- Backbone of a parallel gripper: it holds the servo and both finger rails true to each other.
- Datum: servo's front face z = 0, horn axis x = y = 0, x along the jaws; mm.
- Servo: behind the part, M2 threads at (-9, ±9) and (28, ±9), horn 20 across. The pinion's hub, also 20 across, runs forward to z 11; its teeth and the racks lie beyond.
- Rails: two, 5 wide and 140 long, on faces at y ±14.5, centred at z 4. M2 screws at x 61.5, 16.5, -13.5 and -58.5 on the +y side, and mirrored in x on the other.
- Gripper body: screws at x ±52, y 0, from the front; its ends stand at x ±72.
- Load: each finger bends the part with 3.1 N m at full grip.
- Output: 200 a year.

If the two rails aren't parallel the fingers bind, so both rail faces are milled in one set-up, from 6061 aluminium.

The part is a channel, 143 x 29 x 8 mm. The 3.5 mm flanges carry the rails and take their M2 threads. The 3 mm web carries the servo behind it. The channel is 22 mm wide, so the pinion's hub turns inside it, and the flanges stop 3 mm below the teeth.

A 21 mm hole lets the horn through and nearly cuts the web in two. There the flanges do most of the work: 3,100 / 77 = 40 MPa, well within what 6061-T6 stands, even without the rails' help.

Screws for servo and body go in from the front, between the flanges. The rails' holes are drilled and tapped in a jig, from each side.

CAD program (build123d, mm):

```python
"""Gripper spine. A channel that carries the servo behind it and a rail on each flange."""

import math
from collections import namedtuple
from build123d import *

X, Y, Z = Vector(1, 0, 0), Vector(0, 1, 0), Vector(0, 0, 1)
SIDES = (1, -1)
CLEAR = {2: 2.4, 3: 3.4, 4: 4.5, 6: 6.6}
SIDE_SOCKET = -23.5
Servo = namedtuple("Servo", "length nose thick high horn_d horn_h circle count screw across rows side_rows socket_y sockets seam", defaults=[0])
SMALL_SERVO = Servo(46, 12.5, 28, 34, 20, 3, 14, 4, 2, 9, (9, -9, -28), (-2, -16), SIDE_SOCKET, ("tail", "side"), 23)
RAIL_PITCH = 15
SPINE_L, SPINE_W, SPINE_H, SPINE_WEB, SPINE_FLANGE, SPINE_SCREWS = 143, 29, 8, 3, 3.5, 52
GRIPPER_STOP = 61.5


def aimed(at, z, y=None):
    """A place whose z points one way, and whose y another."""
    return Location(Plane(at, x_dir=y.cross(z), z_dir=z) if y else Plane(at, z_dir=z))


def outline(corners):
    """A sketch through corners (u, v) or (u, v, radius)."""
    points, turns = [Vector(*c[:2]) for c in corners], []
    for k, (p, c) in enumerate(zip(points, corners)):
        a, b = (points[k - 1] - p).normalized(), (points[(k + 1) % len(points)] - p).normalized()
        r, half = (c[2] if len(c) > 2 else 0), math.acos(max(-1, min(1, a.dot(b)))) / 2
        turns.append((p + a * r / math.tan(half), p + (a + b).normalized() * (r / math.sin(half) - r), p + b * r / math.tan(half)) if r else (p,))
    with BuildSketch() as sketch:
        with BuildLine():
            for turn, following in zip(turns, turns[1:] + turns[:1]):
                if len(turn) > 1:
                    ThreePointArc(*turn)
                if (following[0] - turn[-1]).length > 1e-6:
                    Line(turn[-1], following[0])
        make_face()
    return sketch.sketch


def oblong(u, v, r=0):
    return outline([(u[0], v[0], r), (u[1], v[0], r), (u[1], v[1], r), (u[0], v[1], r)])


def span(size, middle=0):
    return middle - size / 2, middle + size / 2


def pad(way, sketch, between, rim=0, mode=Mode.ADD):
    """Extrudes a sketch along X (drawn in y, z), Y (x, z) or Z (x, y); rim rounds both ends."""
    plane = Plane.YZ if way is X else Plane.XZ if way is Y else Plane.XY
    with BuildPart(mode=Mode.PRIVATE) as feature:
        extrude(Pos(way * between[0]) * plane.location * sketch, between[1] - between[0], dir=way)
        if rim:
            ends = feature.edges().group_by(Axis((0, 0, 0), way))
            fillet(ends[0] + ends[-1], rim)
    add(feature.part, mode=mode)


def block(x, y, z, r=0, rim=0, mode=Mode.ADD):
    pad(Z, oblong(x, y, r), z, rim, mode)


def hollow(x, y, z, r=0, rim=0):
    block(x, y, z, r, rim, Mode.SUBTRACT)


def drill(points, way, d, depth, counterbore=None, countersink=0, point=False):
    """Holes from points on a face; counterbore is (diameter, depth), point leaves the drill's cone."""
    mouth = [(counterbore[0] / 2, 0), (counterbore[0] / 2, counterbore[1]), (d / 2, counterbore[1])] if counterbore else [(d / 2, 0)]
    mouth = [(countersink / 2, 0), (d / 2, (countersink - d) / 2)] if countersink else mouth
    tool = Solid.revolve((Plane.XZ * outline([(0, 0), *mouth, (d / 2, depth), (0, depth + 0.3 * d * point)])).face(), 360, Axis.Z)
    add([aimed(p, way) * tool for p in points], mode=Mode.SUBTRACT)


def case_holes(servo, *rows):
    return [(side * servo.across, servo.rows[row]) for row in rows for side in SIDES]


SPINE_RAIL_HOLES = [GRIPPER_STOP - k * RAIL_PITCH for k in (0, 3, 5, 8)]  # the two rails lie end for end, and each stops one jaw

with BuildPart() as spine:
    block(span(SPINE_L), span(SPINE_W), (0, SPINE_H))
    hollow(span(SPINE_L), span(SPINE_W - 2 * SPINE_FLANGE), (SPINE_WEB, SPINE_H))
    drill([(0, 0, 0)], Z, SMALL_SERVO.horn_d + 1, SPINE_WEB)
    drill([(-v, u, 0) for u, v in case_holes(SMALL_SERVO, 0, 2)], Z, CLEAR[2], SPINE_WEB)
    drill([(side * SPINE_SCREWS, 0, 0) for side in SIDES], Z, CLEAR[3], SPINE_WEB)
    for side in SIDES:
        drill([(side * x, side * SPINE_W / 2, SPINE_H / 2) for x in SPINE_RAIL_HOLES], -Y * side, 2, SPINE_FLANGE)

result = spine.part
```
